- The part is the axle of a small hinge on an incubator's glass inner door; the door has two such hinges.
- Datum: the middle of the hinge, on its vertical axis.
- The fixed half has two lugs, 3 mm thick, 45.6 mm apart inside and 51.6 mm over their outer faces.
- The moving half sits between them, with lugs 2 mm thick and 44 mm over their outer faces. All four holes are 4.25 mm.
- The door's weight rests on a washer between the halves, not on the axle. Across the axis it bears up to 77 N: 62 N from the hanging door and, at right angles, 45 N from gas pressure.
- It goes in from above once the door is in place, and must come out again to change the glass.
- 3,000 are needed each year.
- The door swings 180°. The hinge sees moist air, ethanol, and 150 °C surfaces close by for 2 h.

A plain 4 mm pin turns freely in 4.25 mm holes and is ample for the load. Each pair of lugs passes on half of 77 N, with 3.3 mm between the lugs' middles. That bends the pin with 38.5 x 3.3 = 127 N mm, or 127 / (π x 4³ / 32) = 20 MPa.

It must be held at both ends yet come out without force near the glass, so I cut a groove at each end for an E-clip. The grooves are 3.2 mm across at the bottom and 0.65 mm wide, and start 26.1 mm from the middle. That is 0.3 mm outside the fixed lugs, so the clips don't clamp them and the thinner sections carry no bending. A length of 58 mm leaves 1.85 mm of full diameter beyond each groove to back the clip.

The pin is turned from 303 bar, a stainless grade that cuts cleanly in narrow grooves. Chamfers of 0.4 mm help it find the four holes, and tumbling removes the burrs.

The model, in CadQuery:

```python
"""Glass pin."""

import cadquery as cq

PIVOT_D = 4
STRAP_W = 44
LUG_GAP = 0.8
BRACKET_T = 3
BRACKET_W = STRAP_W + 2 * (LUG_GAP + BRACKET_T)


def ring(outside, inside, start, end):
    return (
        cq.Workplane("XY")
        .workplane(offset=start)
        .circle(outside / 2)
        .circle(inside / 2)
        .extrude(end - start)
    )


PIN_L, PIN_GROOVE, CLIP_Z = 58, (3.2, 0.65), BRACKET_W / 2 + 0.3  # grooves for E-clips DIN 6799

groove = ring(2 * PIVOT_D, PIN_GROOVE[0], CLIP_Z, CLIP_Z + PIN_GROOVE[1])

result = (
    cq.Workplane("XY")
    .circle(PIVOT_D / 2)
    .extrude(PIN_L / 2, both=True)
    .edges("%CIRCLE and (>Z or <Z)")
    .chamfer(0.4)
    .cut(groove)
    .cut(groove.mirror("XY"))
)
```
